For a potato cutter's lever we need the straight bar that the user pulls, 1,500 a year. It is held in an iron socket bored 21 mm and 23 mm deep. Measured from the socket's mouth, the hand pulls at 220 mm with up to 320 N across the bar. A rubber grip, 92 mm long with a 21.6 mm bore, ends flush with the bar at 266 mm. A brass plug with a 17.56 mm shank, 10 mm long, is pressed into the open end. The bar must not work loose or turn, and it is wiped with wet cloths all day.

With 320 N at 220 mm, the bar has to carry 70 N·m at the socket. Steel tube in S355, 22 mm with a 2.5 mm wall, does that without the weight of a solid bar high up on the machine.

The lower end is turned and ground to 21.05 mm over 22 mm, which gives a 0.05 mm press fit in the socket and needs no screw or weld. Its shoulder lands on the mouth and sets the length. That spigot is the weak section: 70 N·m over 526 mm³ is about 134 MPa, well under yield.

The 22 mm outside is 0.4 mm larger than the grip's bore, so the rubber holds by its own stretch. At the top the bore is opened to 17.5 mm for 12 mm, so the plug presses in and doesn't bottom. The ends are chamfered 0.5 mm, and the tube is chromed.

The part in CadQuery (millimetres):

```python
"""Handle."""

import cadquery as cq

HANDLE_PRESS = 0.05
CUP_BORE, CUP_DEPTH = 21, 23  # the handle is pressed in
HANDLE_D, HANDLE_WALL, HANDLE_L = 22, 2.5, 266
PLUG_D, PLUG_L = 17.5, 10

handle = (
    cq.Workplane("XY")
    .circle(HANDLE_D / 2)
    .extrude(HANDLE_L)
    .faces("<Z")
    .workplane()
    .circle((CUP_BORE + HANDLE_PRESS) / 2)
    .extrude(CUP_DEPTH - 1)
    .faces("<Z or >Z")
    .edges()
    .chamfer(0.5)
    .faces(">Z")
    .workplane()
    .cboreHole(HANDLE_D - 2 * HANDLE_WALL, PLUG_D, PLUG_L + 2)
)

result = handle
```
